- Hands the lift of a survey drone's starboard wing panel from the panel's spar to the joiner, a loose tube that runs through the fuselage into the other wing.
- Datum: x outboard from the aircraft's middle, y aft, z up.
- Joiner guide tube: 17 mm outside, level, at y = 446, z = 114.1, ending at x = 380.5. The loose joiner inside ends at x = 380 when centred, and must be stopped at x = 380.6. The play lets both wings seat if it is cut slightly long.
- Panel spar: 12 mm outside, at y = 468, z = 108.3 at x = 375, sloping down 1° outboard. It continues past this place.
- A plywood rib's flat face, square to the panel, stands at x = 383 and can be bonded to from y = 431 to 481, except at the spar's hole; windows lie on both sides of that. The wing's hollow is about 27 mm deep here.
- Load: about 200 N between the two tubes in a 4 g pull-up.
- Inside the wing, dry; one per aircraft, so 120 a year.

The tubes lie 22 mm apart along the chord, so 200 N between them also twists the yoke with 200 × 0.022 = 4.4 N·m. The slim tubes, though glued in, would twist under that. A 1.4 mm flange, 46 mm long and as deep as the wing, is bonded to the rib and passes the twist on, at less than 0.5 MPa in the glue.

Each tube sits in a sleeve about 14 mm long with a wall of 1.2 mm, and a solid bar 8 mm high ties the sleeves together. The spar's bore goes right through. The joiner's bore is closed at its outer end by about 2.5 mm of nylon, which stops the joiner after 0.6 mm of play.

The two bores differ by 1° in direction. Powder-printed PA12 takes that and the wing-shaped flange without a fixture or a tool. A small cone at the guide tube's mouth helps it in and keeps the glue from being wiped off.

The part in CadQuery (millimetres):

```python
"""Starboard spar yoke. Here x points to port: the yoke is drawn on the port side and mirrored, so it ends up at negative x."""

import math
import cadquery as cq

BOND, SKIN_BOND = 0.1, 0.17  # glue lines; the second lies on the free side of a formed wing skin
SEAM = 0.5
PLY = 2
WING_Z = 104
BOOM_X = 240
BAND = 18
PANEL_X, ANHEDRAL = BOOM_X + BAND, 1
WING = [(40, 348, 642, 27, 0), (66, 356, 628, 26.5, 0), (100, 365, 612, 25.5, 0), (140, 374, 600, 24.3, 0),
        (180, 379, 594, 23.4, 0), (210, 381, 592, 23, 0), (270, 381, 592, 23, 0), (380, 383, 592, 22.5, 0),
        (500, 388, 592, 21.5, 0), (620, 399, 591, 19.8, 0), (730, 414, 588, 17.6, 0), (830, 437, 584, 14.6, 0),
        (890, 458, 580, 12.2, 0), (930, 475, 577, 10.2, 0), (968, 497, 574, 7.4, 0), (982, 513, 572, 5.6, 2),
        (992, 531, 569, 3.2, 6), (997, 551, 563, 0.7, 10)]
BELLY_SLOPE, BELLY_FLAT = 0.034, 0.3  # the underside is flat aft of this share of the chord
AILERON_MID = 668
SPAR, SPAR_REACH = (16, 14, 446, 114.1), 380
SPAR_SLEEVE = (17, 16.1, *SPAR[2:])
PANEL_SPAR = (12, 10, 468, 6.3)
RIB_XS = (384, 520, AILERON_MID, 812)
YOKE = 15


def table(rows, s):
    """The columns of rows at s, on curves that pass through the rows and never overshoot them."""
    k = min(max(sum(r[0] <= s for r in rows) - 1, 0), len(rows) - 2)
    step = rows[k + 1][0] - rows[k][0]
    t = (s - rows[k][0]) / step

    def slope(j, i):
        near = rows[max(j - 1, 0):j + 2]
        sides = [(b[i] - a[i]) / (b[0] - a[0]) for a, b in zip(near, near[1:])]
        p, q = sides[0], sides[-1]
        return 2 * p * q / (p + q) if p * q > 0 else 0

    return [(1 + 2 * t) * (1 - t) ** 2 * rows[k][i] + t * t * (3 - 2 * t) * rows[k + 1][i]
            + t * (1 - t) * step * ((1 - t) * slope(k, i) - t * slope(k + 1, i)) for i in range(1, len(rows[0]))]


def steps(a, b, count):
    return [a + (b - a) * k / count for k in range(count + 1)]


def thickness(c):
    """Four-digit aerofoil thickness at the share c of the chord, 1 at its greatest."""
    return 2.969 * math.sqrt(c) - 1.26 * c - 3.516 * c ** 2 + 2.843 * c ** 3 - 1.036 * c ** 4


def underside(c):
    return -BELLY_SLOPE * (1 - c) * math.sqrt(1 - (1 - min(c / BELLY_FLAT, 1)) ** 3)


def depth(x, y):
    """The lower and the upper side of the wing's hollow at y."""
    nose, tail, high, droop = table(WING, x)
    c = (y - nose) / (tail - nose)
    return (tail - nose) * underside(c) - droop, high * thickness(c) - droop


def window(x, y0, y1, inset):
    """The part of the wing's hollow between y0 and y1, less a rim."""
    ys = steps(y0, y1, 8)
    upper = [(y, depth(x, y)[1] - inset) for y in ys]
    lower = [(y, depth(x, y)[0] + inset) for y in ys[::-1]]
    return (
        cq.Workplane("YZ", origin=(x, 0, 0))
        .spline(upper, parameters=list(range(len(upper))))
        .lineTo(*lower[0])
        .spline(lower, parameters=list(range(len(lower))))
        .close()
    )


def on_panel(piece):
    """The outer panel's pieces lie in this frame."""
    return piece.rotate((PANEL_X, 0, 0), (PANEL_X, 1, 0), ANHEDRAL).translate((0, 0, WING_Z))


def tube_bore(tube, x0, x1, wall=BOND):
    return cq.Workplane("YZ", origin=(x0, tube[2], tube[3])).circle(tube[0] / 2 + wall).extrude(x1 - x0)


def make_port_spar_yoke():
    """Ties the end of the joiner's guide tube to the panel spar, and stops the joiner. Its flange is bonded to the joiner rib."""
    x1 = RIB_XS[0] - PLY / 2 - BOND
    x0 = x1 - YOKE
    flange = window(x1, SPAR[2] - 13, PANEL_SPAR[2] + 11, SKIN_BOND).extrude(-1.4)
    web = (
        cq.Workplane("XY", origin=(x0 + 0.5, SPAR[2], PANEL_SPAR[3] + 2 - 8 / 2))
        .box(YOKE - 1.1, PANEL_SPAR[2] - SPAR[2], 8, centered=False)
    )
    lead_in = cq.Solid.makeCone(SPAR_SLEEVE[0] / 2 + 0.6, SPAR_SLEEVE[0] / 2, 0.6,
                                cq.Vector(x0 - 0.05, *SPAR[2:]), cq.Vector(1, 0, 0))
    return (
        on_panel(flange)
        .union(tube_bore(SPAR_SLEEVE, x0, x1 - 0.6, 1.3))
        .union(on_panel(tube_bore(PANEL_SPAR, x0, x1 - 0.6, 1.3)))
        .union(on_panel(web))
        .cut(tube_bore(SPAR_SLEEVE, x0 - 1, SPAR_REACH + SEAM + BOND))
        .cut(on_panel(tube_bore(PANEL_SPAR, x0 - 1, x1 + 1)))
        .cut(cq.Workplane(obj=lead_in))
    )


result = make_port_spar_yoke().mirror("YZ")
```
